- Last pinion in a servo's gear train: it drives the output gear and carries the heaviest tooth load.
- Datum: its lower face, on a Ø3 thrust washer. The thrust face above is at 5.0 mm.
- Output gear: 31 teeth, module 0.5, 20°, shift -0.4, centre 10.5 mm away, teeth from 0 to 3.0 mm. Ratio 2.82:1; 154 N at stall.
- A hardened wheel, 1.6 mm thick, must sit above the output gear's teeth with its underside at 3.3 mm, go on from above and drive the pinion with up to 0.5 N m.
- Runs on a fixed 2 mm pin through two brass bushes, Ø3.03 x 1.8, one flush with each end.
- Up to about 460 rpm, reversing, greased; play must stay low.
- Yearly need: 3,000.

With 31 teeth on the output and 2.82:1, the pinion has 11. A shift of +0.4 fits the output gear's and thickens the root to 4.65 mm across, which leaves 0.8 mm of steel over the 3.0 mm bore for the bushes. The teeth are thinned by only 0.01 mm, to hold the play down.

Tooth load on so small a gear calls for hardened 42CrMo4, turned, hobbed, hardened to 48 HRC and then ground.

The length is 4.9 mm, 0.1 short of the room. The lower 3.3 mm keeps full teeth for the output gear. Above that the tips are turned from 6.9 down to 5.9 mm, which leaves a shoulder for the wheel and eleven short keys. At about 2.6 mm radius, 0.5 N m puts some 17 N on each. A 0.3 mm taper at the top starts the wheel straight.

CAD program (build123d, mm):

```python
"""Third pinion."""

import math
from typing import NamedTuple
from build123d import *

LEAD_IN = 0.3


class Teeth(NamedTuple):
    """An involute gear's data. backlash is what its teeth are thinned by."""
    count: int
    module: float
    shift: float
    backlash: float = 0.02
    angle: float = 20

    @property
    def pitch_d(self):
        return self.module * self.count

    @property
    def tip_d(self):
        return self.pitch_d + 2 * self.module * (1 + self.shift)

    @property
    def root_d(self):
        return self.pitch_d - 2 * self.module * (1.25 - self.shift)


CLOSE_MESH = 0.01  # thinning in the last two meshes: with the bushes' play, the horn rocks 0.7 degrees
PINION_3 = Teeth(11, 0.5, 0.4, CLOSE_MESH)
ROOT_ROUND = 0.3  # height of the rounded root, in modules
FACE_3 = 1.6
PINION_3_LENGTH = 4.9
STUB_3 = 5.9
STUB_TAPER = 0.15
BUSH_SEAT = 3


def level(z):
    return Plane.XY.offset(z)


def polar(radius, angle):
    return radius * math.cos(math.radians(angle)), radius * math.sin(math.radians(angle))


def toothed(z, teeth, outside=None, play=0):
    """Involute teeth, one of them on +x. outside cuts their tips down, play grows flanks and roots."""
    angle = math.radians(teeth.angle)
    base, root, tip = teeth.pitch_d / 2 * math.cos(angle), teeth.root_d / 2 + play, (outside or teeth.tip_d) / 2
    thickness = teeth.module * (math.pi / 2 + 2 * teeth.shift * math.tan(angle)) - teeth.backlash + 2 * play
    involute = lambda a: math.tan(a) - a
    half = lambda r: math.degrees(thickness / teeth.pitch_d + involute(angle) - involute(math.acos(min(base / r, 1))))
    foot, pitch = root + ROOT_ROUND * teeth.module, 360 / teeth.count
    start = max(base, foot)
    radii = (start, start + 0.4 * (tip - start), tip)
    edges = []
    for k in range(teeth.count):
        at = k * pitch
        for side in (-1, 1):
            edges.append(Edge.make_three_point_arc(*(polar(r, at + side * half(r)) for r in radii)))
            if start > foot:
                edges.append(Edge.make_line(polar(foot, at + side * half(start)), polar(start, at + side * half(start))))
        edges.append(Edge.make_three_point_arc(*(polar(tip, at + side * half(tip)) for side in (-1, 0, 1))))
        edges.append(Edge.make_three_point_arc(polar(foot, at + half(start)), polar(root, at + pitch / 2), polar(foot, at + pitch - half(start))))
    return level(z) * Face(Wire(edges))


def turned(points):
    """The half section through (radius, height) points, to revolve about z."""
    return Face(Wire.make_polygon([(r, 0, z) for r, z in points]))


teeth = PINION_3
length = PINION_3_LENGTH
bore = BUSH_SEAT
stub_d = STUB_3
end = PINION_3_LENGTH
shoulder = PINION_3_LENGTH - FACE_3

stub, taper = stub_d / 2, end + math.copysign(LEAD_IN, shoulder - end)
with BuildPart() as pinion:
    extrude(toothed(0, teeth), length)
    revolve(turned([(stub - STUB_TAPER, end), (stub, taper), (stub, shoulder), (teeth.tip_d, shoulder), (teeth.tip_d, end)]), Axis.Z, mode=Mode.SUBTRACT)
    Hole(bore / 2)

result = pinion.part
```
